This is the front of the upper drawer in a bathroom cabinet, 2,000 a year. Datum: the centre line of the drawer's slides, heights up and down from it.

It closes between posts 320 mm apart, with the door's lower edge at +121 and the next drawer front's upper edge at -104. Gaps of 3 mm look right. In damp air our wood grows 1.1 % across the grain, and the fronts must not touch. When shut it stops against a shelf edge whose underside is at +114.

The drawer sides butt against its back, their centre lines 147.25 mm from the middle. From each come bolts with 11 mm of thread at +48 and -48, and 6 mm dowels at +24 and -24, to enter by 9 mm. The 3 mm drawer bottom arrives at -70 and needs support along its front edge. A pull with an M4 screw goes on the centre line; a child may tug it with 200 N.

Posts and neighbours leave 314 x 219 mm with 3 mm gaps. I use edge-glued pine with the grain from side to side, so the width stays put between the posts. The height grows by 2.4 mm at most, 1.3 mm up and 1.1 mm down from the slides. The next front rises by 1.3 mm too, which leaves 0.6 mm of the lower gap, so neither closes. The top edge reaches +118 and laps the shelf edge by 4 mm.

The thickness is 15 mm, which keeps the 12 mm bolt pilots blind. The pull sits at +56, a little above the upper bolts, so those two take all of the tug and a little more: 200 x 104 / 96 / 2 = 108 N each. Over 11 mm of 5 mm thread that is 0.6 MPa of shear, which is low for pine.

The bottom sits in a groove 3.5 mm wide and 5 mm deep. It stops 10.5 mm short of each end, so it cannot be seen from the side. The visible outline is rounded by 2 mm.

The model, in FreeCAD:

```python
"""Upper front."""

import FreeCAD as App
import Part
from FreeCAD import Vector

T = 15
EASE = 2
OPENING = 320
GROOVE_W = 3.5
GROOVE_D = 5
AXIS = T / 2  # from a drawer side's inner face to its centre line
BOLT_PILOT = 3.5
DOWEL_D = 6
SEAT = 9
GAP = 3
FRONT_W = OPENING - 2 * GAP
DOOR_Z = 752
BLIND = T - 3  # depth of pilot holes
SLIDE_ZS = (631, 409)
FRONT_TOP, PULL_Z = DOOR_Z - GAP - SLIDE_ZS[0], 56
FRONT_H = SLIDE_ZS[0] - SLIDE_ZS[1] - GAP
DRAWER_W = 309.5
DRAWER_IN = DRAWER_W - 2 * T
DRAWER_FIX = 48
DRAWER_DOWEL = 24
BOTTOM_Z = -70
PULL_HOLE = 4.5


def hole(x, y, diameter, depth):
    return Part.makeCylinder(diameter / 2, depth, Vector(x, y, -depth))


# Rounds the outline of the far face.
front = Part.makeBox(
    FRONT_W, FRONT_H, T, Vector(-FRONT_W / 2, FRONT_TOP - FRONT_H, -T)
)
outline = [e for e in front.Edges if all(abs(v.Z + T) < 1e-6 for v in e.Vertexes)]
front = front.makeFillet(EASE, outline)

# The other half of a joint: pilots for the bolts and seats for the dowels.
cuts = []
for x in (-DRAWER_IN / 2 - AXIS, DRAWER_IN / 2 + AXIS):
    for side in (-1, 1):
        cuts.append(hole(x, side * DRAWER_FIX, BOLT_PILOT, BLIND))
        cuts.append(hole(x, side * DRAWER_DOWEL, DOWEL_D, SEAT))
cuts.append(hole(0, PULL_Z, PULL_HOLE, T))

x = DRAWER_IN / 2 + GROOVE_D
r = GROOVE_W / 2
a = Vector(-x, BOTTOM_Z - r, 0)
b = Vector(x, BOTTOM_Z - r, 0)
c = Vector(x, BOTTOM_Z + r, 0)
d = Vector(-x, BOTTOM_Z + r, 0)
groove = Part.Wire([
    Part.LineSegment(a, b).toShape(),
    Part.Arc(b, Vector(x + r, BOTTOM_Z, 0), c).toShape(),
    Part.LineSegment(c, d).toShape(),
    Part.Arc(d, Vector(-x - r, BOTTOM_Z, 0), a).toShape(),
])
cuts.append(Part.Face(groove).extrude(Vector(0, 0, -GROOVE_D)))

front = front.cut(cuts)

result = front
Part.show(result)
```
